This is the winding for one tooth of a servo motor. There are 36 in each, or 36,000 a year, fitted by hand. The motor's voltage asks for ten turns.

Measured from the motor's axis, the tooth runs outward from a stop at 43.75 mm to its tip at 50 mm. With its insulation it is 3.2 mm wide. The core is 24.85 mm high, and rounded insulation adds 0.9 mm at each end. The coil must slide on from the tip, finished. The next tooth is 10° away and carries the same winding, so stay within your half of the slot. You have 3 mm beyond each end of the core.

Both ends of the wire go down through a circuit board that lies 3 to 4.2 mm below the core; its holes will follow your design. Current is 7.6 A rms, and 29 A for 2 s. Twelve in series must stay under 0.27 ohm cold.

The coil has to keep its shape without a bobbin, so it is self-bonding enamelled copper wire. It is bent square round the tooth's section, then heated to bond the turns.

The wire is 0.85 mm, or 0.92 mm with its enamel. Six turns take 5.5 mm of the 6.25 mm between stop and tip; a seventh would stand past the tip. The other four go in a second layer that runs back from the outer end. Neighbouring coils stay about 1 mm apart.

A mean turn is 64 mm long, so twelve coils hold 7.6 m: 0.0175 × 7.6 / 0.567 = 0.23 ohm.

There is 0.05 mm of play over the insulation, so the coil slides on. The layers reach 2.8 mm beyond the core, inside the 3 mm allowed. Both ends run 4.5 mm down and stand 0.3 mm out of the board for soldering.

The part in build123d (millimetres):

```python
"""Coil. Two layers of self-bonding wire, for a tooth that points along x. Both ends point down, and are stripped and tinned.

x = 0 is the middle of the first turn's wire, 44.2 mm from the motor's axis, and z = 0 is the lower end of the core."""

from build123d import *

SHEET_T, SHEETS = 0.35, 71
CORE_H = SHEET_T * SHEETS
TOOTH_W = 2.8
WIRE_D, TURN_PITCH, LAYER_TURNS = 0.85, 0.92, (6, 4)  # the pitch is the wire's size over its enamel
COIL_PLAY = 0.05
LINER_T = 0.2
CROWN_W = TOOTH_W + 2 * LINER_T
CROWN_H = 0.9
FORMER_H = 3
WINDING_T = 1.2
TAIL_L = FORMER_H + WINDING_T + 0.3


def coil_corners():
    """The wire's corners, each with its radius. The first layer steps outward under the core, and the second steps back over it."""
    inner, outer = LAYER_TURNS
    rise = [CROWN_H + COIL_PLAY + (layer + 0.5) * TURN_PITCH for layer in (0, 1)]
    turns = [(k, k, 0) for k in range(inner)] + [(inner - 1 - k, inner - 2 - k, 1) for k in range(outer)]
    corners = []
    for (up, down, layer), (_, _, following) in zip(turns, turns[1:] + turns[-1:]):
        r, side = rise[layer], CROWN_W / 2 - CROWN_H + rise[layer]
        for step, y, z in (up, -side, -r), (up, -side, CORE_H + r), (down, side, CORE_H + r), (down, side, -rise[following]):
            corners.append((Vector(step * TURN_PITCH, y, z), r))
    start, end = (Vector(corner.X, corner.Y, -TAIL_L) for corner, _ in (corners[0], corners[-1]))
    return [(start, 0), *corners[1:-1], (end, 0)]


corners = coil_corners()
with BuildPart() as coil:
    with BuildLine() as wire:
        here = corners[0][0]
        for (before, _), (corner, r), (after, _) in zip(corners, corners[1:], corners[2:]):
            coming, going = (corner - before).normalized(), (after - corner).normalized()
            Line(here, corner - coming * r)
            here = corner + going * r
            TangentArc(corner - coming * r, here, tangent=coming)
        Line(here, corners[-1][0])
    with BuildSketch(Plane(corners[0][0])):
        Circle(WIRE_D / 2)
    sweep(path=wire.wire())

result = coil.part
```
